- Inboard half of a toy's gear-motor housing, needed on the left and right of the vehicle.
- Datum: output axis and split plane; x to the rear, y up, depths inboard of the split.
- Motor: can 20.1 × 15.1 × 25 mm, axis on the split plane, front face at x = 13, front boss 6.15 mm.
- Two steel pins, 1.5 × 16 mm, at x = 0 and -10.95, end 5.0 and 8.1 mm outboard. Their gears start at depths 5.5 and 1.0.
- Deck: underside at y = 11.5, sockets at x = -12.5, 1.5, 15.5, depth 3.5.
- Cross plates: edges at depth 12.5, with 3.1 mm pegs at x = -19.5 and -5.5, y = 7, and at x = 21 and 35, y = 0.
- Outer half: 2.2 mm tapping screws at (-23, 0) and (9.4, ±8.2).
- A drawbar swings past the rear inboard corner. Two motor leads come out.
- 100,000 a year.

Left and right would normally need two tools. I make the half symmetrical about the motor's axis instead: deck pegs on top and underside, cross-plate sockets above and below, and two lead slots. Turned over, it serves the other side.

It is an ABS tray, 72 × 23 × 9 mm, with 1.3 mm walls. That leaves 7.7 mm for half the motor's 15.1 mm flats. A 1.6 mm bulkhead holds the motor's boss with 0.15 mm of play.

The crown gear's pin starts at depth 11, below the floor, so its seat stands out on both sides of the floor and grips 5.35 mm. The other pin sits 6.75 mm deep. Both holes are 0.02 mm tight.

The cross plates' sockets stand on bosses 3.5 mm proud of the wall. A 5 mm bevel at the tail clears the drawbar until it has swung about 50° from straight; there it or its beam meets the housing. The mould parts through the pegs and needs no slide.

CAD program (FreeCAD, mm):

```python
"""Inner case. Carries the gear pins, the pegs for the deck and the sockets for the two cross plates. Turned over, it serves the other side. z points outboard from the split, so depths are negative z."""

import math
import FreeCAD as App
import Part
from FreeCAD import Vector

PITCH = 7
EDGE = 5  # from the last socket to the plate's edge
RIM = 1.1
DRAFT, LEAST_DRAFT = 1, 0.6
LEAD_IN = 0.3
SINK = 0.3  # how far a peg is rooted in its wall
GRIP = 0.03  # interference of pegs and kit shafts, on blunt ridges, for a child's hand; the moulds are tuned to gauges: sockets +0.01, pegs and shafts -0.01
PIN_GRIP = 0.02
SOCKET_D, RING_D = 4, 6.1
PEG_D, PEG_FLATS, PEG_FACE, PEG_L = SOCKET_D + GRIP, 3.6, 1.6, 3.1
EVEN = 1
SHORT_N = 5
CASE_FRONT, CASE_REAR, CASE_H, CASE_HALF = -28.5, 43.5, 23, 9
CASE_WALL, CASE_R, CASE_EDGE_R, CASE_BEVELS = 1.3, 2.5, 1.2, (4, 5)  # bevels at nose and tail
CASE_FLOOR = CASE_HALF - CASE_WALL
MOTOR_X = 13
BULKHEAD = 1.6
MOTOR_PLAY = 0.15
NOSE_SCREW = (-23, 0)
CASE_SCREWS = [(9.4, 8.2), (9.4, -8.2)]
LEAD_HOLE, LEAD_SLOT = (16.6, 8), (5.4, 3.2)
MODULE = 0.5
PINION_Z = 9
WHEEL_Z = 35
LAY_X = 0.05 - MODULE * (PINION_Z + WHEEL_Z) / 2  # a little close: under load the gears take up the play on their pins
GEAR_PLAY = 0.15
GEAR_HUB_D = 4
CROWN_FOOT = -5.5
LAY_FOOT = -1
GEAR_PIN_D = 1.5
CROWN_PIN_FOOT, LAY_PIN_FOOT, LAY_BOSS_D = -11, -7.9, 3.5
MOTOR_BOSS_D = 6.15
PILOT_D = 1.8
BOSS_D = 4.6
ANGLE_X = 4 * PITCH
CASE_X = 4.5 * PITCH
DRIVE_Y = 19.5
CASE_PEGS_Y = (PITCH, 3 * PITCH, 5 * PITCH)
BRIDGE_Y = PITCH
TOW_Y = 54.5

X_AXIS, Z_AXIS = Vector(1, 0, 0), Vector(0, 0, 1)


def half(count):
    """From the middle of a plate with so many sockets to its edge."""
    return (count - 1) / 2 * PITCH + EDGE


def row(count):
    return [(k - (count - 1) / 2) * PITCH for k in range(count)]


def joined(arcs):
    """A closed wire of the arcs, with straight lines between them."""
    edges = []
    for arc, following in zip(arcs, arcs[1:] + arcs[:1]):
        edges += [arc, Part.makeLine(arc.Vertexes[-1].Point, following.Vertexes[0].Point)]
    return Part.Wire(edges)


def rectangle(length, width, r, z):
    """A centred rectangle, with rounded corners if r is not 0."""
    x, y = length / 2 - r, width / 2 - r
    corners = [(x, y), (-x, y), (-x, -y), (x, -y)]
    if not r:
        return Part.makePolygon([Vector(cx, cy, z) for cx, cy in corners + corners[:1]])
    return joined([Part.makeCircle(r, Vector(cx, cy, z), Z_AXIS, 90 * k, 90 * k + 90) for k, (cx, cy) in enumerate(corners)])


def drafted_disc(d, start, end, taper=DRAFT):
    """Diameter d on z = start, and narrower toward the end."""
    height = abs(end - start)
    return Part.makeCone(d / 2, d / 2 - height * math.tan(math.radians(taper)), height, Vector(0, 0, start), Vector(0, 0, end - start))


def drafted_block(length, width, r, start, end):
    """At full size on z = start, and narrower toward the end."""
    inset = abs(end - start) * math.tan(math.radians(LEAST_DRAFT))
    small = rectangle(length - 2 * inset, width - 2 * inset, r - inset if r else 0, end)
    return Part.makeLoft([rectangle(length, width, r, start), small], True, True)


def pilot_hole(d, mouth, floor):
    """For a tapping screw: drafted, and at its size half-way down."""
    return drafted_disc(d + abs(floor - mouth) * math.tan(math.radians(LEAST_DRAFT)), mouth, floor, taper=LEAST_DRAFT)


def kit_peg():
    """A peg along +x: four flats, and on each corner a blunt ridge that grips the socket."""
    ridge = PEG_D / 2 * math.sqrt(0.5)
    quarter = [(PEG_FLATS / 2, -PEG_FACE / 2), (PEG_FLATS / 2, PEG_FACE / 2), (ridge, ridge)]
    corners = []
    for k in range(4):
        corners += [Vector(-SINK, y, z) for y, z in quarter]
        quarter = [(-z, y) for y, z in quarter]
    peg = Part.Face(Part.makePolygon(corners + corners[:1])).extrude(Vector(PEG_L + SINK, 0, 0))
    tip_r = PEG_FLATS / 2 - 0.1
    lead_in = Part.makeCone(tip_r + PEG_L + SINK, tip_r, PEG_L + SINK, Vector(-SINK, 0, 0), X_AXIS)
    return peg.common(lead_in)


def socket(depth):
    """A socket from z = 0 up, with a lead-in at its mouth."""
    r = SOCKET_D / 2
    profile = [(0, 0), (r + LEAD_IN / 2, 0), (r, LEAD_IN), (r, depth), (0, depth), (0, 0)]
    return Part.Face(Part.makePolygon([Vector(x, 0, z) for x, z in profile])).revolve(Vector(0, 0, 0), Z_AXIS, 360)


CASE_PEG_Z = ANGLE_X - CASE_X


def case_bevels(inset):
    """What the bevels take off the inner case's nose and tail, down to inset under their faces. The one at the tail makes room for the drawbar."""
    wedges = []
    for x, bevel in zip((CASE_FRONT, CASE_REAR), CASE_BEVELS):
        inward = math.copysign(1, -x)
        reach = bevel + inset * math.sqrt(2)
        corners = [(-1, -1), (reach + 1, -1), (-1, reach + 1), (-1, -1)]
        outline = Part.makePolygon([Vector(x + inward * u, -CASE_H, -CASE_HALF + v) for u, v in corners])
        wedges.append(Part.Face(outline).extrude(Vector(0, 2 * CASE_H, 0)))
    return wedges


def case_pegs(places, z):
    """Pegs on the top and the underside of a case half; places are measured along the deck."""
    peg = kit_peg()
    return [
        peg.rotated(Vector(0, 0, 0), Z_AXIS, side * 90).translated(Vector(y - DRIVE_Y, side * CASE_H / 2, z))
        for y in places
        for side in (-1, 1)
    ]


def case_half(parting):
    """A tray from the seam down, widest at parting, with the motor's seat and the screw bosses."""
    middle, length, floor = (CASE_FRONT + CASE_REAR) / 2, CASE_REAR - CASE_FRONT, -CASE_FLOOR
    room = CASE_H - 2 * CASE_WALL

    lower = drafted_block(length, CASE_H, CASE_R, parting, -CASE_HALF)
    upper = drafted_block(length, CASE_H, CASE_R, parting, 0)
    tray = lower.fuse(upper).removeSplitter().translated(Vector(middle, 0, 0))
    tray = tray.makeFillet(CASE_EDGE_R, [e for e in tray.Edges if e.CenterOfMass.z < -CASE_HALF + 0.01])

    hollow = drafted_block(length - 2 * CASE_WALL, room, CASE_R - CASE_WALL, 0, floor).translated(Vector(middle, 0, 0))
    tray = tray.cut(hollow.cut(case_bevels(CASE_WALL)))

    bulkhead_x = MOTOR_X - BULKHEAD / 2
    parts = [
        drafted_block(BULKHEAD, room + 2 * SINK, 0, floor, 0).translated(Vector(bulkhead_x, 0, 0)),
        drafted_disc(BOSS_D + 0.2, floor, 0, taper=LEAST_DRAFT).translated(Vector(*NOSE_SCREW, 0)),
        # ties the boss to the nose
        drafted_block(BOSS_D, CASE_WALL - 0.2, 0, floor, 0).translated(Vector(NOSE_SCREW[0] - BOSS_D / 2, 0, 0)),
    ]
    for x, y in CASE_SCREWS:
        parts.append(drafted_block(BOSS_D, BOSS_D + 0.4, 1.5, floor, 0).translated(Vector(x, y + math.copysign(0.2, y), 0)))
    tray = tray.multiFuse(parts).removeSplitter()

    seat_l = BULKHEAD + 0.4
    seat = Part.makeCylinder((MOTOR_BOSS_D + MOTOR_PLAY) / 2, seat_l, Vector(bulkhead_x - seat_l / 2, 0, 0), X_AXIS)
    return tray.cut(seat)


def lead_slot(x, y):
    length, width = LEAD_SLOT
    r = width / 2
    reach = length / 2 - r
    outline = joined([
        Part.makeCircle(r, Vector(x + reach, y, -CASE_HALF), Z_AXIS, -90, 90),
        Part.makeCircle(r, Vector(x - reach, y, -CASE_HALF), Z_AXIS, 90, 270),
    ])
    return Part.Face(outline).extrude(Vector(0, 0, CASE_WALL))


face = half(SHORT_N) - CASE_X
bridge = [(BRIDGE_Y + y - DRIVE_Y, side * PITCH) for y in row(SHORT_N)[EVEN::2] for side in (-1, 1)]
tow = [(TOW_Y + y - DRIVE_Y, 0) for y in (-2 * PITCH, 0)]

case = case_half(CASE_PEG_Z).cut(case_bevels(0))

added = case_pegs(CASE_PEGS_Y, CASE_PEG_Z)
for x, y in bridge + tow:
    added.append(drafted_disc(RING_D + 0.1, SINK - CASE_HALF, face, taper=LEAST_DRAFT).translated(Vector(x, y, 0)))
for end in (CROWN_FOOT - GEAR_PLAY, CROWN_PIN_FOOT - RIM):
    added.append(drafted_disc(GEAR_HUB_D, -CASE_FLOOR, end))  # the crown pin's seat stands out on both sides of the floor
added.append(drafted_disc(LAY_BOSS_D, -CASE_FLOOR, LAY_FOOT - GEAR_PLAY, taper=LEAST_DRAFT).translated(Vector(LAY_X, 0, 0)))
case = case.multiFuse(added).removeSplitter()

holes = [socket(PEG_L + 0.1).translated(Vector(x, y, face)) for x, y in bridge + tow]
for x, foot in ((0, CROWN_PIN_FOOT), (LAY_X, LAY_PIN_FOOT)):
    holes.append(Part.makeCylinder((GEAR_PIN_D - PIN_GRIP) / 2, CASE_HALF, Vector(x, 0, foot)))
for x, y in [NOSE_SCREW] + CASE_SCREWS:
    holes.append(pilot_hole(PILOT_D, 0, -CASE_FLOOR).translated(Vector(x, y, 0)))
for side in (-1, 1):
    holes.append(lead_slot(LEAD_HOLE[0], side * LEAD_HOLE[1]))
case = case.cut(holes).removeSplitter()

result = case
Part.show(result)
```
